An unused connector port in the rear panel of a fan-cooled industrial controller has to be closed, removably, from outside. The port is 11 mm wide and 19 mm high in 1.2 mm sheet, with M2 threads 12.5 mm above and below its centre; from that same centre, the space on the panel is free for 14.5 mm to the left, 20 mm to the right, 19 mm upward and 16 mm downward. The fan can draw at most 100 Pa, which puts 0.02 N on the opening, and the closure must conduct to the earthed panel and withstand wiping with alcohol in clean-room air up to 40 °C, at 1,000 pieces a year.

With only 100 Pa x 209 mm² = 0.02 N to resist, a flat plate is enough. I laser-cut it from 1.2 mm DC01 steel, so this small outline needs no die. Tumbling removes the burrs, and nickel plating withstands alcohol and conducts to the panel where the two touch.

The middle is 13.5 x 21 mm. It laps the port by 1.25 mm at each side and 1 mm at top and bottom, so air cannot be drawn straight in at the rear.

The screws lie beyond that rectangle, so I add a rounded ear at each end instead of lengthening the whole plate. The ears are 5.5 mm wide, which supports a 4 mm M2 screw head all round and leaves 1.55 mm of metal beside each 2.4 mm hole. Overall the plate is 30.5 mm high and reaches 15.25 mm from the centre, inside the 16 mm free below. The holes give the M2 screws 0.4 mm of play.

The model, in OpenSCAD:

```openscad
// Blanking plate.

$fn = 96;

T = 1.2;
CLEAR = 2.4;  // M2 clearance hole
BLANK_SIZE = [13.5, 21];
BLANK_PITCH = 25;

eps = 0.01;

module holes(d, places, depth) {
    for (p = places)
        translate([p[0], p[1], -eps])
            cylinder(d = d, h = depth + 2 * eps);
}

module outline() {
    // body with rounded corners
    offset(r = 1)
        square([BLANK_SIZE[0] - 2, BLANK_SIZE[1] - 2], center = true);

    // screw ears
    hull()
        for (y = [-BLANK_PITCH / 2, BLANK_PITCH / 2])
            translate([0, y])
                circle(d = 5.5);
}

module plate() {
    difference() {
        linear_extrude(height = T)
            outline();
        holes(CLEAR, [[0, -BLANK_PITCH / 2], [0, BLANK_PITCH / 2]], T);
    }
}

plate();
```
